The motor at a robot finger's second joint has to be held by its tail alone, because its front turns inside the next link. Design the seat that fixes it to the link before.

Datum is the flat face that the seat stands on; y points along the finger and z to the pad side. That face has four M2 threads at x ±9, z ±5.5. The motor's axis lies at y 27.5. Its tail is flat at y 3, and the case is 23 mm wide and 20 high (z ±10). In each side it has two plain holes for 2 mm thread-forming screws, at y 5, z ±8.

Behind the motor, at negative z, a servo lead crosses the finger and a flat lead runs along it. Each is 3 mm thick where it is held, and both must be secured here.

The joint can put 1.0 N m about x through the seat. We build 30 a year, for indoor use.

The neighbours leave exactly 3 mm between foot and motor, and that is the plate. Counterbores leave 1.4 mm under the M2 heads, which are 1.6 mm high and so end flush beneath the motor.

Four lugs rise beside the case to its screw holes. If the screws alone take the moment, each lug carries 1.0 / (2 × 0.016) = 31 N. A lug is 4.4 mm wide and 1.3 thick with a 2.2 mm hole, so the section beside the hole sees 31 / 2.9 = 11 MPa. A printed resin bears that. A rib backs each lug and steps out to the plate's edge.

The lugs are a push fit on the case, so that tightening the screws does not bend them, and a 0.7 mm lead-in opens the way. Behind the motor a shelf no wider than the case has curved ways for cable ties, which hold both leads. The seat prints with its U in the plane of the layers.

The part in build123d (millimetres):

```python
"""Tail seat. A plate under the tip servo's tail, with four thin lugs for the case's screws; a rib steps down from each lug to the plate's edge.

The lugs are dressed to a push fit on the case, so that their screws bend nothing."""

from build123d import *

PLAY = 0.1
LEAD_IN = 0.4
M2_CLEAR = 2.2
M2_BORE = 4.4
M2_MEDIUM = 2.4  # ISO 273, where printed holes lie far apart
WAFER_D = 4
SLEEVE_D = 3
TIE_W = 1.8
TIE_T = 0.7
TIE_ROOM = 0.2
TIE_BAR, TIE_BAR_R = 1.5, 1.2  # thickness and corners of the printed bar that a tie goes round
TIE_WAY = TIE_BAR + TIE_T + TIE_ROOM
SERVO_W = 23
SERVO_TAIL = 24.5
SERVO_HOLE_Y = (7.5, -22.5)
SERVO_HOLE_Z = 8
LINK_BOLT_X, LINK_BOLT_Z = 9, 5.5
SEAT_PLATE, SEAT_W, SEAT_FLOOR = 3, 28, 1.4
SEAT_LUG_R, SEAT_GRIP, SEAT_LEAD = 2.2, 1.3, 0.7  # a lug's radius round its screw, its thickness and its lead-in
SEAT_RIB_Z, SEAT_RIB_W, SEAT_RIB_TOP, SEAT_WALL_TOP = 5.3, 2.2, 6.2, 4  # the rib that backs each lug, and the low wall between two ribs
SEAT_H = 2 * (SERVO_HOLE_Z + SEAT_LUG_R)
SEAT_SHELF, SEAT_SHELF_TOP = -12 - TIE_WAY, 8  # for two ties under the servo's back, and no wider than it
SEAT_LEAD_TIE, SEAT_RIBBON_TIE = (5.5, 4), ((SERVO_W - SLEEVE_D) / 2, 6)
SPACER_W = 26
SIDES = (1, -1)
DOWN = (Align.CENTER, Align.CENTER, Align.MAX)


def facing(point, way):
    """A place on a face, with z pointing out of it."""
    across = (0, 1, 0) if abs(way[0]) > 0.9 else (1, 0, 0)
    return Location(Plane(origin=point, x_dir=across, z_dir=way))


def lifted(places, z):
    return [place * Pos(0, 0, z) for place in places]


def bore(places, diameter, depth):
    with Locations(*places):
        Cylinder(diameter / 2, depth, align=DOWN, mode=Mode.SUBTRACT)


def screw_hole(seats, clear, grip, head, rise):
    """A clearance hole under each seat, and room for the head over it."""
    bore(seats, clear, grip)
    bore(lifted(seats, rise), head, rise)


def block(xs, ys, zs, mode=Mode.ADD):
    with Locations(tuple((a + b) / 2 for a, b in (xs, ys, zs))):
        Box(*(abs(b - a) for a, b in (xs, ys, zs)), mode=mode)


def both(half):
    return (-half, half)


def tie_way(places, blind):
    """The way for a cable tie round a bar. At each place a lead runs along y, and lies on the bar at +z. A blind way is curved, to lead the tie's tip round."""
    with BuildPart(mode=Mode.PRIVATE) as way:
        with BuildSketch(Plane.XZ):
            with Locations((0, SLEEVE_D / 2)):
                outer = Rectangle(SLEEVE_D + 2 * (TIE_WAY - TIE_BAR), 2 * TIE_WAY)
                if blind:
                    fillet(outer.vertices(), TIE_BAR_R + TIE_WAY - TIE_BAR)
                RectangleRounded(SLEEVE_D, 2 * TIE_BAR, TIE_BAR_R, mode=Mode.SUBTRACT)
        extrude(amount=TIE_W / 2 + TIE_ROOM, both=True)
    return [place * way.part for place in places]


def servo_holes(side, half=SERVO_W / 2, ys=SERVO_HOLE_Y, zs=both(SERVO_HOLE_Z)):
    return [facing((side * half, y, z), (side, 0, 0)) for y in ys for z in zs]


def link_bolts(y, way):
    return [facing((x, y, z), (0, way, 0)) for x in both(LINK_BOLT_X) for z in both(LINK_BOLT_Z)]


SEAT_TO_AXIS = SEAT_PLATE + SERVO_TAIL
SEAT_SEATS = [Pos(0, SEAT_TO_AXIS) * hole for side in SIDES for hole in servo_holes(side, SERVO_W / 2 + SEAT_GRIP, SERVO_HOLE_Y[1:])]


def seat_ties(side):
    """Under the shelf: the servo lead crosses it toward -side, and the ribbon runs along its edge at +side."""
    under = SEAT_SHELF - SLEEVE_D / 2
    return Pos(-side * SEAT_LEAD_TIE[0], SEAT_LEAD_TIE[1], under) * Rot(0, 0, 90), Pos(side * SEAT_RIBBON_TIE[0], SEAT_RIBBON_TIE[1], under) * Rot(0, 0, 90 + side * 90)


inner, screw_y = SERVO_W / 2, SEAT_TO_AXIS + SERVO_HOLE_Y[1]
with BuildPart() as seat:
    block(both(SEAT_W / 2), (0, SEAT_WALL_TOP), both(SEAT_H / 2))
    chamfer(seat.edges().filter_by(Axis.Z).group_by(Axis.Y)[0], (SEAT_W - SPACER_W) / 2)
    for side in SIDES:
        block(both(SEAT_W), (SEAT_PLATE, SEAT_WALL_TOP), (side * SERVO_HOLE_Z, side * SEAT_H), Mode.SUBTRACT)
    with BuildSketch(Plane.YZ):  # ribs
        with Locations(*[(SEAT_PLATE, z) for z in both(SEAT_RIB_Z)]):
            Rectangle(SEAT_RIB_TOP - SEAT_PLATE, SEAT_RIB_W, align=(Align.MIN, Align.CENTER))
    extrude(amount=SEAT_W / 2, both=True)
    with BuildSketch(Plane.YZ):  # lugs
        with Locations(*[(screw_y, z) for z in both(SERVO_HOLE_Z)]):
            Circle(SEAT_LUG_R)
            Rectangle(screw_y - SEAT_PLATE, 2 * SEAT_LUG_R, align=(Align.MAX, Align.CENTER))
    extrude(amount=inner + SEAT_GRIP, both=True)
    with BuildSketch():  # the way for the servo, with its lead-in
        top = screw_y + SEAT_LUG_R
        Polygon((-inner, SEAT_PLATE), (inner, SEAT_PLATE), (inner, top - SEAT_LEAD), (inner + 2 * SEAT_LEAD, top + SEAT_LEAD), (-inner - 2 * SEAT_LEAD, top + SEAT_LEAD), (-inner, top - SEAT_LEAD), align=None)
    extrude(amount=SEAT_H, both=True, mode=Mode.SUBTRACT)
    block(both(SERVO_W / 2), (0, SEAT_PLATE), (SEAT_SHELF, 0))
    block(both(SERVO_W / 2), (0, SEAT_SHELF_TOP), (SEAT_SHELF, -SEAT_H / 2 - LEAD_IN))
    screw_hole(SEAT_SEATS, M2_CLEAR, SEAT_GRIP, WAFER_D + 2 * PLAY, SEAT_PLATE)
    screw_hole(link_bolts(SEAT_FLOOR, 1), M2_MEDIUM, SEAT_FLOOR, M2_BORE, SEAT_PLATE)
    add(tie_way([tie for side in SIDES for tie in seat_ties(side)], blind=True), mode=Mode.SUBTRACT)

result = seat.part
```
